- Joins a silver-plated copper earthing socket to the roof of a stainless steel gas tank, tight for the life of the unit.
- Heights count from the roof's upper face. The roof is 2.5 mm of 304 with a hole of 36.2 mm.
- The socket has a spigot of 36 mm that passes through the hole. Its shoulder, 60 mm across, stands at +2 mm. At the rear the shoulder is cut flat, 28 mm from the axis.
- A copper bar is fitted later along that flat. Its underside is at +3.5 mm.
- The socket is plated before it goes into the tank. The final joint to the roof must not overheat the silver.
- Gas at 0.38 bar presses from below, and a rubber damper strikes the socket from there. The room has -25 to 40 °C and may flood.
- 9,000 a year; neighbouring sockets stand at least 107 mm apart.

Copper draws heat away fast, and a weld on the socket itself would spoil its silver. A steel ring between the two splits the job: it is silver brazed to the socket before plating, and then welded to the roof, steel to steel. For this the ring's rim and underside are masked in the plating bath: silver in the seam could make it leak.

The ring is 304, like the roof, laser cut from 2 mm sheet and tumbled. Its thickness fills the space under the shoulder and stays 1.5 mm below the copper bar.

The bore of 36.1 mm leaves 0.05 mm all round the spigot, a gap that silver solder fills by itself. Under the shoulder the brazed face is about 12 mm wide, and 10 mm at the flat.

The outside of 68 mm puts the rim 4 mm beyond the socket. A laser reaches it there from above and heats only a narrow seam. The gas gets under the ring as far as this seam, and lifts ring and socket with only 0.038 × π/4 × 68² = 138 N, or 0.65 N on each millimetre of seam; the damper's blow is harder and has to be tested.

CAD program (OpenSCAD, mm):

```openscad
// Socket collar.

$fn = 192;

HOLE_GAP = 0.1;
SOCKET_HOLE = 36;
SOCKET_COLLAR = [SOCKET_HOLE + HOLE_GAP, 68, 2];  // bore, outside, thickness

eps = 0.01;

module make_washer(bore, outside, t) {
    difference() {
        cylinder(d = outside, h = t);
        translate([0, 0, -eps])
            cylinder(d = bore, h = t + 2 * eps);
    }
}

make_washer(SOCKET_COLLAR[0], SOCKET_COLLAR[1], SOCKET_COLLAR[2]);
```
